- Guard for one open side of a robot gripper's cage. Behind it a metal cap, 60 mm across, runs up and down by 180 mm. Fitters want to watch it.
- Datum: on the lower plate's edge, at its underside, midway between that edge's two threads.
- Two aluminium plates, 25 mm thick, have their undersides at heights 0 and 315. Their edges lie in one plane and are flat from x = −140 to +100.
- M5 threads in those edges: x = ±60, heights 12.5 and 327.5.
- The moving cap is centred on x = 0, 4 mm behind the plane. Below it, a fixed housing comes within 1.5 mm. Posts of 28 mm stand at x = ±73, 5 mm behind the plane.
- It must stop a hand from reaching in. No other load, but constant shaking.
- Dry hall, 5 to 40 °C, cardboard dust.
- 20 a year.

The guard has to be clear and survive knocks, so it is 3 mm polycarbonate. It is routed, because a laser would yellow the edge.

It measures 154 × 340 mm. The height runs from the lower plate's underside to the upper plate's top, so both plates back it fully. The width closes the 118 mm gap between the posts and overlaps each post by 18 mm. The corners have a 4 mm radius.

The four holes are 6 mm for M5 screws. Polycarbonate grows more than aluminium: over the 315 mm between screws, about 0.4 mm for 30 °C. The loose holes take that up.

The sheet isn't stiff. Over the 290 mm between the plates, a push of roughly 6 to 25 N, depending on how firmly the ends are held, bends it the 4 mm to the cap. It keeps fingers out, but nobody should lean on it.

CAD program (FreeCAD, mm):

```python
"""Cover, drawn lying flat: x runs across, y up the cage and z outward from the plates' edges.

The origin is the middle of the sheet's inner face, 170 mm above the datum. MIDDLE_Z and TOP_Z are the two plates' undersides, counted from 400 mm below the datum.
"""

import FreeCAD as App
import Part
from FreeCAD import Vector

CAGE_T = 25
MIDDLE_Z = 400
TOP_Z = 715
ROOF = TOP_Z + CAGE_T
PLATE_R = 4
COVER_W, COVER_H, COVER_T, COVER_SCREWS, COVER_HOLE_D = 154, ROOF - MIDDLE_Z, 3, (-60, 60), 6


def cover_holes():
    return [(x, way * (COVER_H - CAGE_T) / 2) for x in COVER_SCREWS for way in (-1, 1)]


cover = Part.makeBox(COVER_W, COVER_H, COVER_T, Vector(-COVER_W / 2, -COVER_H / 2, 0))
corners = [e for e in cover.Edges if e.BoundBox.ZLength > COVER_T / 2]
cover = cover.makeFillet(PLATE_R, corners)
for x, y in cover_holes():
    cover = cover.cut(Part.makeCylinder(COVER_HOLE_D / 2, COVER_T + 2, Vector(x, y, -1)))

result = cover
Part.show(result)
```
